- Carries a clamp screw's push to a water tube, so that a sliding collar grips the tube without denting it.
- Datum: the tube's axis; distances along the screw.
- Tube: aluminium, 20 mm outside, 2 mm wall.
- The collar has a pocket for this part, 12.4 mm wide, with its back wall at 12.7 mm. The pocket is open at the top. Its floor is 6.2 mm below the screw's axis, and its two back corners are rounded by 1.5 mm.
- A hole about 6.7 mm across leads on from the back wall to the screw's nut, whose inner face is at 15 mm.
- Screw: M6, with its tip at 14.5 mm when tight. Push: up to 1,670 N.
- With the screw slack, the part must neither climb out of the pocket nor drag on the tube.
- Wet, outdoors. 50,000 a year.

A bare M6 tip would press on a small spot of a 2 mm wall. This saddle is hollowed to the tube's own 10 mm radius and is 12 mm square, so 1,670 N spreads to about 1,670 / 144 = 12 MPa.

It is moulded in PA6-GF30, which is stiff enough to spread the load and doesn't rust or score the anodised tube as steel would. The middle of the saddle is 2.5 mm thick.

A round spigot, 6.4 mm across and 2 mm long, stands on its back. It enters the collar's hole and meets the screw's tip at 14.5 mm, still 0.5 mm short of the nut. The spigot also keeps the shoe from climbing out of the open pocket.

Two back edges are rounded by 1.5 mm, and the mould parts where that rounding begins.

CAD program (FreeCAD, mm):

```python
"""Shoe. The origin is the spigot's free end, and z points out along the screw; the tube's axis runs along y at z = -14.5."""

import math

import FreeCAD as App
import Part
from FreeCAD import Vector

DRAFT = 0.6
PLAY = 0.2
RISER_D = 20
SHOE_W, SHOE_T, SHOE_L, SHOE_HOLE, SHOE_CORNER = 12, 2.5, 4.5, 6.6, 1.5

# A saddle that spreads the screw's push on the water tube (the riser); its spigot keeps it in the collar
top = SHOE_T - SHOE_L
height = SHOE_T + 2.3
a = SHOE_W / 2
b = a - height * math.tan(math.radians(DRAFT))
shoe = Part.makeWedge(-a, 0, -a, -b, -b, a, height, a, b, b)
# The wedge narrows along y; turn it to narrow downwards
shoe.Placement = App.Placement(Vector(0, 0, top), App.Rotation(Vector(1, 0, 0), -90))
corners = [
    e
    for e in shoe.Edges
    if abs(e.CenterOfMass.z - top) < 1e-4 and abs(e.CenterOfMass.y) < 1e-4
]
shoe = shoe.makeFillet(SHOE_CORNER, corners)
spigot = Part.makeCylinder((SHOE_HOLE - PLAY) / 2, SHOE_L - SHOE_T, Vector(0, 0, top))
riser = Part.makeCylinder(
    RISER_D / 2,
    SHOE_W,
    Vector(0, -SHOE_W / 2, -SHOE_L - RISER_D / 2),
    Vector(0, 1, 0),
)

result = shoe.fuse(spigot).cut(riser).removeSplitter()
Part.show(result)
```
